- Upright that holds shelf runners to an oven's side wall, and comes out without tools for cleaning.
- Wall: 0.7 mm enamelled sheet with two upright slots, each 5.5 wide and 23 tall. The upper slot starts 185 mm above the lower one. Behind the wall 9 mm is free.
- Runners: six 5 mm wires welded on, their legs crossing the post 27, 46, 63, 82, 113 and 132 mm above the lower slot's bottom edge. Between the legs they run 18 mm from the wall.
- Baking tray: passes 8 mm from the wall, so nothing of the post may stand further in.
- Load: 80 N at the front edge of a drawn-out shelf puts about 65 N down on a front post and 25 N up on a rear one.
- Heat to about 280 °C, grease, washing.
- Four per oven: 240,000 a year.

Hanging the post in the wall's slots lets the cook lift it out, at the back after undoing one hand screw. It is 4 mm S235 wire, bent at one radius of 5 mm, and chrome plated after the runners and a lug are welded on.

The top turns through the wall and 12 mm down behind it; the bottom ends in a straight peg. Raised by 14 mm, both pass through the 23 mm slots. Lowered, they rest on the slots' bottom edges, and the hook's tip hangs about 10 mm below its edge, so the post cannot fall inwards.

The upright's axis is 5 mm from the wall. Its inner side is then 7 mm away and leaves the tray 1 mm.

If the hook alone carries 65 N, about 5.4 mm from the upright's axis, the bending is 350 N mm. In 4 mm wire that is 56 MPa. The upright can take more: the runners carry the load up to 13 mm inside its axis, and 65 N there gives 845 N mm, or 134 MPa. That is still below the steel's 235. 
The slots alone don't hold a rear post against the 25 N lift. Only about 2 N of weight holds it down, and 10 mm of lift frees its hook, so a hot shelf could fall. A 2.5 mm steel lug is therefore welded to the upright's wall side, 160 mm above the lower slot's bottom edge. It takes a flat knurled M4 x 8 screw, 13 mm to one side of the upright's axis, which the cook undoes by hand. In the lug's 5.5 mm hole even a loose screw lets the post rise by 1.5 mm at most. The screw's head, 16 mm across and 3.5 mm thick, ends 6.6 mm from the wall, within the upright's 7. With the screws left out the shelf can still fall, so the oven's instructions must tell the cook to put them back.

All four posts carry the lug, so that one post serves every place; the front ones need no screw. Turned round for the left wall, the lug points forward. The wall's designer is asked for a steel M4 nut fixed behind the wall at each rear post, 160 mm above the lower slot's bottom edge: 13 mm behind the slots' centre line on the right, and 13 mm in front of it on the left. The 9 mm behind the wall must be free there too.

The model, in CadQuery:

```python
"""Guide post.

The upright's axis is x = 0, and the wall's inner face is x = 5.
The lower slot's bottom edge is at z = 353.
"""

import cadquery as cq

GUIDE_WIRE = 4
GUIDE_Z0 = 355
GUIDE_Z1 = 540
GUIDE_R = 5
LUG_T, LUG_L, LUG_H = 2.5, 21, 12
LUG_Z = 513  # 160 above the lower slot's bottom edge
SCREW_Y = 13
SCREW_HOLE = 5.5  # for an M4 hand screw, with room for the welding's errors
WELD_SINK = 0.1  # by which the lug sinks into the upright when welded
r = GUIDE_R - 0.001  # two bends may meet without a straight

path = (
    cq.Workplane("XZ")
    .moveTo(2 * GUIDE_R, GUIDE_Z1 - 12)
    .lineTo(2 * GUIDE_R, GUIDE_Z1 - r)
    .tangentArcPoint((2 * GUIDE_R - r, GUIDE_Z1), relative=False)
    .lineTo(r, GUIDE_Z1)
    .tangentArcPoint((0, GUIDE_Z1 - r), relative=False)
    .lineTo(0, GUIDE_Z0 + r)
    .tangentArcPoint((r, GUIDE_Z0), relative=False)
    .lineTo(12, GUIDE_Z0)
    .wire()
)

post = (
    cq.Workplane("XY", origin=(2 * GUIDE_R, 0, GUIDE_Z1 - 12))
    .circle(GUIDE_WIRE / 2)
    .sweep(path)
)

# Lug for the screw that keeps a rear post from lifting
lug = (
    cq.Workplane("XY")
    .box(LUG_T, LUG_L, LUG_H, centered=(False, False, True))
    .edges("|X")
    .fillet(2)
    .translate((GUIDE_WIRE / 2 - WELD_SINK, -GUIDE_WIRE / 2, LUG_Z))
)
hole = (
    cq.Workplane("YZ")
    .center(SCREW_Y, LUG_Z)
    .circle(SCREW_HOLE / 2)
    .extrude(2 * GUIDE_R)
)

result = post.union(lug.cut(hole))
```
